A roller presses on the outside of a drive chain to keep it taut. It belongs to the track drive of a firefighting robot, where grit and water get into the chain case.

- Chain: duplex 10B-2 with straight side plates, 33.2 mm wide over the plates. The plates' edges run on the roller.
- Bearings: two sealed drawn-cup needle bearings, 22 mm outside and 16 mm long, pressed into the roller. They turn on a fixed 16 mm stud.
- Between the stud's flange and its thrust washer 37.4 mm are free.
- Radial load: 2.8 kN at rated torque, 5.5 kN at peak.
- Speed: about 560 rpm.
- The needle bearings must be held round, since their cups are thin.
- Quantity: 240 a year.

Steel plate edges running on a roller in grit wear anything soft, while a brittle ring would crack under the chain's knocks. Case-hardened 16MnCr5 gives a hard skin on a tough core. The roller is turned and bored from bar, hardened, then ground inside and out to remove the distortion.

It is 37 mm wide, which leaves 0.4 mm of end play on the stud and carries the chain's 33.2 mm with a little over at each side.

The bore is 21.98 mm, straight through, for a light press on the 22 mm cups. Two cups set in by 0.5 mm leave 4 mm between them as a store of grease. With an outside of 28 mm the wall is 3 mm of hardened steel, which backs the thin cups all round. The edges have 0.5 mm chamfers, so the cups start straight.

The part in CadQuery (millimetres):

```python
"""Jockey roller."""

import cadquery as cq

PRESS = 0.02
JOCKEY_D = 28
JOCKEY_W = 37
NEEDLE_CUP = 22

stock = 0
d = JOCKEY_D + stock
bore = NEEDLE_CUP - PRESS - stock
length = JOCKEY_W
edge = 0.5

sleeve = (
    cq.Workplane("XY")
    .circle(d / 2)
    .circle(bore / 2)
    .extrude(length)
    .edges("%CIRCLE")
    .chamfer(edge)
)

result = sleeve
```
